Joins a powered finger to the palm and keeps its gear wheel from turning. Datum: knuckle pin's axis; "below" is toward the wrist (mm).
- Wheel: 5.6 wide, 16.2 over its tips, on the 4 mm pin; a 2.5 mm dowel 4.4 below.
- The finger's housing swings round it: cheeks 9.4 apart inside, 14 outside, with round ends of radius 5. With the finger straight, their stop edges touch that round facing 70° (back) and 34° (palm) from the palm direction toward the wrist. They must land at 0° and 90° of bend.
- Palm frame: top edge 16.6 below, face 1 behind the axis, seat 9.26 wide, M3 thread 20.8 below.
- Two strands of a 0.6 mm cord loop wind on the block at radius 4.3, about 4 each side of centre, 105 N each. The loop is tied here and must be renewable.
- A hanging bag puts 10 Nm on the wheel.
- 600 a year.

10 Nm between pin and dowel, 4.4 mm apart, is 2.3 kN on the dowel. The wheel's slot is 5.7 mm wide in a 9.2 mm bar, so two prongs of 1.75 mm carry it: 2,280 / (2 × 1.75 × 2.5) = 261 MPa. That needs 7075-T6, milled and anodised. Both pins are pressed, so their holes are reamed 0.02 mm under size.

The bar is 8 mm thick with a round end of radius 4, which is also the cord's drum: with half the cord it gives 4.3. At the fork's root, shoulders as wide as the housing form a roof. One slope meets the cheeks when the finger is open, the other when it is shut.

The cord passes through two 1.2 mm eyes and crosses between them on the palm side. Their mouths are rounded to 0.8 mm, so it lies on no edge. A threaded hole near them takes the screw that clamps only the knot's tails.

The foot is stepped to sit on the frame's edge, and one M3 screw holds it.

The part in CadQuery (millimetres):

```python
"""Knuckle block. The tendon is a closed loop through both eyes, and pulls on the metal between them, where it lies still on rounded mouths. The screw on the palm side holds the tails of its knot."""

import math
import cadquery as cq

LEAD_IN, PRESS = 0.3, 0.02  # a pressed pin's hole is reamed so much under
CLEAR = {2: 2.2, 2.5: 2.7, 3: 3.2, 4: 4.3}
KNUCKLE_RANGE = 90
PIN_D = 4
WHEEL_DOWEL_D = 2.5
DOWEL_R = 4.4
HOUSING_W = 14
CHEEK_R = 5
HEEL_EDGE, PALM_EDGE = -70, -34  # which way the cheeks' two stop edges face, from y toward z
FORK_W, FORK_R, FORK_SLOT, FORK_DEPTH, STOP_END = 9.2, 4, 5.7, 8.5, 10.5
BLOCK_STEP, BLOCK_SEAT, BLOCK_SCREW = 16.6, -1, 20.8
BLOCK_END = BLOCK_SCREW + 3.4
CORD_EYE = (3, -12.6)
CORD_EYE_D = 1.2
CORD_EYE_R = 0.8
CORD_CLAMP = -14.5


def sin(a):
    return math.sin(math.radians(a))


def cos(a):
    return math.cos(math.radians(a))


def stop_edge(facing, y):
    """The point at y of a straight edge that touches the cheek's round end."""
    return y, (CHEEK_R - y * cos(facing)) / sin(facing)


def stop_outline(first, last):
    """A fork's shoulders, shaped as a roof: the cheeks' heels land on its back slope when the digit is open, their palm edges on the other when it is shut."""
    back, palm = HEEL_EDGE - first, PALM_EDGE - last
    ridge = CHEEK_R * (sin(palm) - sin(back)) / sin(palm - back)
    return [(-FORK_R, -STOP_END), (FORK_R, -STOP_END), stop_edge(palm, FORK_R), stop_edge(back, ridge), stop_edge(back, -FORK_R)]


FINGER_STOPS = (0, KNUCKLE_RANGE)


def fork(length, stops):
    """The bar that holds a worm wheel still; its round end is the tendon's drum."""
    bar = (
        cq.Workplane("YZ")
        .moveTo(-FORK_R, -length)
        .lineTo(FORK_R, -length)
        .lineTo(FORK_R, 0)
        .threePointArc((0, FORK_R), (-FORK_R, 0))
        .close()
        .extrude(FORK_W / 2, both=True)
        .faces(">X")
        .workplane(origin=(0, 0, 0))
        .pushPoints([(0, 0)])
        .cskHole(PIN_D - PRESS, PIN_D - PRESS + 2 * LEAD_IN, 90)
        .pushPoints([(0, -DOWEL_R)])
        .hole(WHEEL_DOWEL_D - PRESS)
    )
    shoulders = cq.Workplane("YZ").polyline(stop_outline(*stops)).close().extrude(HOUSING_W / 2, both=True)
    slot = (
        cq.Workplane("XY")
        .box(FORK_SLOT, 2 * FORK_R, FORK_DEPTH + FORK_R, centered=(True, True, False))
        .translate((0, 0, -FORK_DEPTH))
    )
    return bar.union(shoulders).cut(slot)


step = (
    cq.Workplane("XY")
    .box(2 * FORK_W, FORK_R + BLOCK_SEAT, BLOCK_END + 1 - BLOCK_STEP, centered=(True, False, False))
    .translate((0, -FORK_R, -BLOCK_END - 1))
)

result = (
    fork(BLOCK_END, FINGER_STOPS)
    .cut(step)
    .faces(">Y")
    .workplane(origin=(0, 0, 0))
    .pushPoints([(0, -BLOCK_SCREW)])
    .hole(CLEAR[3])
    .pushPoints([(0, CORD_CLAMP)])
    .hole(2.5)
    .pushPoints([(side * CORD_EYE[0], CORD_EYE[1]) for side in (-1, 1)])
    .hole(CORD_EYE_D)
    .edges(cq.selectors.RadiusNthSelector(0))
    .fillet(CORD_EYE_R)
)
```
